Under a lift table's deck, the end of each outer scissor arm turns on a pin held between two identical lugs. Design that lug.

Datum is the pin's axis. The deck's cross member lies 50 mm above it, with a flat underside 82 mm wide. The arm's bush is 25 mm long. The pin is 35 mm in diameter and holds a stack 44.4 mm thick, both lugs and the bush, between its head and its circlip. The head is 62 mm across and has a hole for an M6 screw, 25 mm from the axis, that must stop the pin from turning in the lugs.

Worst load is 11 kN per lug, pressing down on the pin. The deck moves slowly, many times an hour, in wood dust. 960 a year.

Of the 44.4 mm on the pin, the bush takes 25, so two lugs share 19.4 mm. Plate of 9.53 mm fits and leaves 0.34 mm of side play for the arm.

The deck presses the lug onto its pin, so the metal between bore and foot works in compression. Bearing pressure is 11,000 / (35 x 9.53) = 33 MPa, modest for S355. The foot is 80 mm wide, the most that sits on the 82 mm flat, and the flanks run straight down to a 40 mm radius round the pin.

The outline is laser-cut, but the 35.25 mm bore is machined, since a cut edge is too rough and tapered for a ground pin. An M6 thread 25 mm from the axis takes the pin's locking screw. Every lug has it, so one piece serves on both sides of the arm. Each pair is welded on a dummy pin to keep the bores in line.

The part in CadQuery (millimetres):

```python
"""Pivot lug, drawn upside down: y points down. Its pin is the origin; its foot, at y = -50, meets the deck's underside."""

import cadquery as cq

T10 = 9.53
WHEEL_D = 100
PIN_D = 35
PIN_LOCK = 25  # a screw through each pin's head keeps it from turning in its lugs
PIN_BORE = PIN_D + 0.25


def pin_seat(body, x=0, y=0):
    """A pin's bore, and the tapped hole for its locking screw."""
    return (
        body.faces(">Z")
        .workplane(origin=(0, 0, 0))
        .pushPoints([(x, y)])
        .hole(PIN_BORE)
        .pushPoints([(x + PIN_LOCK, y)])
        .hole(6)
    )


part = (
    cq.Workplane("XY")
    .moveTo(-40, -WHEEL_D / 2)
    .lineTo(40, -WHEEL_D / 2)
    .lineTo(40, 0)
    .threePointArc((0, 40), (-40, 0))
    .close()
    .extrude(T10)
)

result = pin_seat(part)
```
